This section of a micro servo's clear blue case holds the motor and angle sensor from below and the gear axles above (300,000 a year; sizes in mm, x from mid-length towards the motor, z up from its lower rim). The 10 motor, 8 over flats facing x, nose 3.6, has its axis at x=6.11 and face at z=9.75; the 9 sensor, top at z=9.75, has a turning 1.2 shaft at x=−5.35 with 25 N on it, 1.0 pegs at radius 3.7, ±140°, and 2.4 wide hooks at y=±4.55 catching at z=10.9; a fixed 1.2 pin at x=0.67 has its foot at z=9. Gears start at z=10.95 on the pin (tip radius 4.62) and z=11.85 on the shaft; 12.2 wide shells with 1.05 walls close both ends, z=0 and z=10.8, on 1.0 screws at x=±10.1, y=±4.75 in round bosses (radius 1.15 below, 1.1 above), and three 1.2 wires crossing a sill at x=−11, z=−4.35, in a 4.8 wide notch in the lower shell's end wall, need pinching.

Everything hangs from one level, z 9.75, so a single deck 1.05 mm thick can locate the motor, the sensor and both gear axles. Clear blue and a high yearly number point to injection moulded polycarbonate, with both pockets cored from below.

The motor's pocket follows its flats, which take the reaction torque, with 0.05 mm a side at the deck. Two windows catch the sensor's hooks, and eight-sided sockets 0.06 mm under size grip its pegs so that it can't turn.

The shaft needs more bearing than the deck gives. A pedestal rises to z 11.85, which makes the bore 2.1 mm long and gives the gear on the shaft its thrust face. It is cut away to clear the wheel on the pin, of 4.62 mm tip radius. A boss below the deck deepens the pin's socket.

Pegs locate the shells. The screw holes taper from both ends to a waist. A tongue down to z −3.35 leaves the wires 1.0 mm.

CAD program (CadQuery, mm):

```python
"""Middle case. Gear deck over the pockets of the motor and the potentiometer; z = 0 is its lower rim."""

from math import cos, radians, sin, sqrt, tan
import cadquery as cq

WALL = 1.05
DRAFT = 0.5
CORNER_R = 0.6
INSIDE_R = 0.4
COVER_H = 5.4
MIDDLE_L, MIDDLE_W, MIDDLE_H = 23.0, 12.2, 10.8
TOP_W = 12.2
DECK_T = WALL
DECK_Z = COVER_H + MIDDLE_H
PLAY = 0.1  # on the diameter of pegs and pockets
RUNNING_PLAY = 0.04  # on the diameter, where a moulded bore runs on a ground 1.2 mm axle
LEAD_IN = 0.15
SCREW_X, SCREW_Y = 10.1, 4.75
SCREW_HOLE_D = 1.1
SCREW_WAIST_Z = MIDDLE_H / 2
TOP_BOSS_R, COVER_BOSS_R = 1.1, 1.15
PEG_D, PEG_H = 1.05, 0.8
PEG_Y = TOP_W / 2 - WALL - (PEG_D + PLAY) / 2
STAGES = [(9, 45, 0.2), (9, 39, 0.25), (9, 31, 0.3), (7, 23, 0.4)]
SHIFTS = [0.4, 0.45, 0.6, 0.3]  # each pinion is shifted out and its wheel in
ADDENDA = [(0.95, 1.0), (0.9, 1.05), (0.82, 1.1), (0.96, 0.91)]  # of pinion and wheel at each stage, in modules
CENTRE_PLAYS = [0.04, 0.02, 0.02, 0.02]  # most at the first stage, whose plain nylon swells most
CENTRES = [m * (z1 + z2) / 2 + play for (z1, z2, m), play in zip(STAGES, CENTRE_PLAYS)]
OUTPUT_X = -5.35
PIN_X = OUTPUT_X + CENTRES[3]
MOTOR_X = PIN_X + CENTRES[0]
FIRST_FACE = 0.7
PAD_D = 2.8
PAD_H = 0.15
WHEEL_GAP = 0.2
FIRST_Z = DECK_Z + PAD_H
SECOND_Z = FIRST_Z + FIRST_FACE + WHEEL_GAP
PIN_D = 1.2
PIN_DEPTH = 1.8
PIN_BOSS_D = 2.6
PEDESTAL_D = 4.4
TIP_ROOM = 0.15
MOTOR_D = 10.0
MOTOR_FLATS = 8.0
MOTOR_NOSE_D = 3.6
POT_ROOM_R = 4.85
AXLE_D = 1.2
HOOK_W = 2.4
HOOK_Y = 4.55
HOOK_T = 0.5
HOOK_GAP = 0.45
POT_PEG_D = 1.0
POT_PEG_R = 3.7
POT_PEG_ANGLE = 140
POT_PEG_PRESS = 0.06
WIRE_D = 1.2
TONGUE_W = 4.6
LEAD_GAP = WIRE_D - 0.2  # the tongue pinches the insulation
SLOPE = tan(radians(DRAFT))
POT_PEGS = [(POT_PEG_R * cos(radians(POT_PEG_ANGLE)), side * POT_PEG_R * sin(radians(POT_PEG_ANGLE))) for side in (-1, 1)]


def corners(x, y):
    return [(i * x, j * y) for i in (-1, 1) for j in (-1, 1)]


def peg_x(boss_r):
    """A peg stands in the nook between a side wall and a screw boss."""
    return SCREW_X - sqrt((boss_r + (PEG_D + PLAY) / 2) ** 2 - (SCREW_Y - PEG_Y) ** 2)


def tip_radii(stage):
    """Of the pinion and of the wheel."""
    (pinion, wheel, module), (pinion_addendum, wheel_addendum) = STAGES[stage], ADDENDA[stage]
    return module * (pinion / 2 + SHIFTS[stage] + pinion_addendum), module * (wheel / 2 - SHIFTS[stage] + wheel_addendum)


def socket(d, depth, lead_in):
    """An eight-sided hole up from z = 0. Its flats centre a round pin, and give where the moulding comes out small."""
    flat, half_side = d / 2, d / 2 * tan(radians(180 / 8))
    octagon = [
        (flat, -half_side),
        (flat, half_side),
        (half_side, flat),
        (-half_side, flat),
        (-flat, half_side),
        (-flat, -half_side),
        (-half_side, -flat),
        (half_side, -flat),
    ]
    hole = cq.Workplane("XY").polyline(octagon).close().extrude(depth)
    return hole.union(cq.Workplane(obj=cq.Solid.makeCone(d / 2 + lead_in, d / 2 - lead_in, 2 * lead_in)))


def pot_outline(z, inset):
    """The potentiometer's pocket at height z, where the draft has moved its walls in by inset."""
    right, left = partition - inset, OUTPUT_X - HOOK_W + inset
    top = MIDDLE_W / 2 - WALL - inset
    room_r, corner_r = POT_ROOM_R - inset, INSIDE_R - inset
    # The round room blends into the straight walls around a fixed centre
    blend_x, blend_r = HOOK_W + INSIDE_R, POT_ROOM_R + INSIDE_R
    blend_y = sqrt(blend_r**2 - blend_x**2)
    room_x, room_y = OUTPUT_X - room_r * blend_x / blend_r, room_r * blend_y / blend_r
    return (
        cq.Workplane("XY", origin=(0, 0, z))
        .moveTo(right, corner_r - top)
        .lineTo(right, top - corner_r)
        .tangentArcPoint((right - corner_r, top), relative=False)
        .lineTo(left + corner_r, top)
        .tangentArcPoint((left, top - corner_r), relative=False)
        .lineTo(left, blend_y)
        .tangentArcPoint((room_x, room_y), relative=False)
        .threePointArc((OUTPUT_X - room_r, 0), (room_x, -room_y))
        .tangentArcPoint((left, -blend_y), relative=False)
        .lineTo(left, corner_r - top)
        .tangentArcPoint((left + corner_r, -top), relative=False)
        .lineTo(right - corner_r, -top)
        .tangentArcPoint((right, corner_r - top), relative=False)
        .close()
        .val()
    )


def rims(part, z, d):
    """The round edges of that diameter at that height."""
    return part.edges("%CIRCLE").filter(lambda e: abs(e.Center().z - z) < 1e-4 and abs(2 * e.radius() - d) < 0.02)


depth = MIDDLE_H - DECK_T
motor_grow = PLAY / 2 + depth * SLOPE
partition = MOTOR_X - MOTOR_FLATS / 2 - motor_grow - WALL
pin_floor = MIDDLE_H - PIN_DEPTH
axle_top = SECOND_Z - COVER_H

plan = cq.Sketch().rect(MIDDLE_L, MIDDLE_W).vertices().fillet(CORNER_R)
case = cq.Workplane("XY").placeSketch(plan).extrude(MIDDLE_H, taper=DRAFT)

# Pockets
motor_flats = (
    cq.Workplane("XY", origin=(MOTOR_X, 0, 0))
    .rect(MOTOR_FLATS + 2 * motor_grow, 2 * MOTOR_D)
    .extrude(depth, taper=DRAFT)
)
motor_pocket = (
    cq.Workplane("XY", origin=(MOTOR_X, 0, 0))
    .circle(MOTOR_D / 2 + motor_grow)
    .extrude(depth, taper=DRAFT)
    .intersect(motor_flats)
)
pot_pocket = cq.Solid.makeLoft([pot_outline(0, 0), pot_outline(depth, depth * SLOPE)], True)
case = case.cut(motor_pocket).cut(cq.Workplane(obj=pot_pocket))

# Boss and thrust pad of the gear pin
boss = (
    cq.Workplane("XY", origin=(PIN_X, 0, depth))
    .circle(PIN_BOSS_D / 2)
    .extrude(pin_floor - WALL - depth, taper=DRAFT)
)
pad = cq.Workplane("XY", origin=(PIN_X, 0, MIDDLE_H)).circle(PAD_D / 2).extrude(PAD_H)
case = case.union(boss).union(pad)

# Sockets that grip the potentiometer's pegs, so that it can't turn
for x, y in POT_PEGS:
    case = case.cut(socket(POT_PEG_D - POT_PEG_PRESS, DECK_T, LEAD_IN).translate((OUTPUT_X + x, y, depth)))

# Lower bearing and thrust face of the output stack, on a pedestal that clears the first wheel
plan = (
    cq.Sketch()
    .circle(PEDESTAL_D / 2)
    .push([(PIN_X - OUTPUT_X, 0)])
    .circle(tip_radii(0)[1] + TIP_ROOM, mode="s")
    .reset()
    .vertices()
    .fillet(INSIDE_R)
)
pedestal = cq.Workplane("XY", origin=(OUTPUT_X, 0, MIDDLE_H)).placeSketch(plan).extrude(axle_top - MIDDLE_H)
case = case.union(pedestal)

# Holes on the three axes
bore = (
    cq.Workplane("XY", origin=(OUTPUT_X, 0, depth))
    .circle((AXLE_D + RUNNING_PLAY) / 2)
    .extrude(axle_top - depth)
)
case = case.cut(bore)
# The mouths of the potentiometer's peg sockets have the same diameter and are chamfered too
case = rims(case, depth, AXLE_D + RUNNING_PLAY).chamfer(LEAD_IN)
pin_socket = socket(PIN_D, PIN_DEPTH + PAD_H, LEAD_IN).rotate((0, 0, 0), (1, 0, 0), 180)
case = case.cut(pin_socket.translate((PIN_X, 0, MIDDLE_H + PAD_H)))
case = case.cut(socket(MOTOR_NOSE_D, DECK_T, LEAD_IN).translate((MOTOR_X, 0, depth)))

# Windows for the potentiometer's hooks
windows = (
    cq.Workplane("XY", origin=(OUTPUT_X, 0, depth))
    .pushPoints([(0, side * (HOOK_Y - (HOOK_T + HOOK_GAP) / 2)) for side in (-1, 1)])
    .rect(HOOK_W + 2 * PLAY, HOOK_T + HOOK_GAP + PLAY)
    .extrude(DECK_T)
)
case = case.cut(windows)

# Screw holes, drafted from both ends
waist, upper = SCREW_HOLE_D / 2, MIDDLE_H - SCREW_WAIST_Z
for x, y in corners(SCREW_X, SCREW_Y):
    upper_hole = cq.Solid.makeCone(waist, waist + upper * SLOPE, upper, cq.Vector(x, y, SCREW_WAIST_Z))
    lower_hole = cq.Solid.makeCone(waist + SCREW_WAIST_Z * SLOPE, waist, SCREW_WAIST_Z, cq.Vector(x, y, 0))
    case = case.cut(cq.Workplane(obj=upper_hole)).cut(cq.Workplane(obj=lower_hole))

# Pegs that locate the top case and the cover
top_pegs = (
    cq.Workplane("XY", origin=(0, 0, MIDDLE_H))
    .pushPoints(corners(peg_x(TOP_BOSS_R), PEG_Y))
    .circle(PEG_D / 2)
    .extrude(PEG_H)
    .faces(">Z")
    .edges()
    .chamfer(LEAD_IN)
)
cover_pegs = (
    cq.Workplane("XY")
    .pushPoints([(x, side * PEG_Y) for x in (-peg_x(COVER_BOSS_R), partition + WALL) for side in (-1, 1)])
    .circle(PEG_D / 2)
    .extrude(-PEG_H)
    .faces("<Z")
    .edges()
    .chamfer(LEAD_IN)
)
case = case.union(top_pegs).union(cover_pegs)

# Tongue that closes the cover's notch and pinches the lead
tongue = (
    cq.Workplane("XY", origin=(-(MIDDLE_L - WALL) / 2, 0, 0))
    .rect(WALL, TONGUE_W)
    .extrude(WALL + LEAD_GAP - COVER_H, taper=DRAFT)
)
case = case.union(tongue)

result = case
```
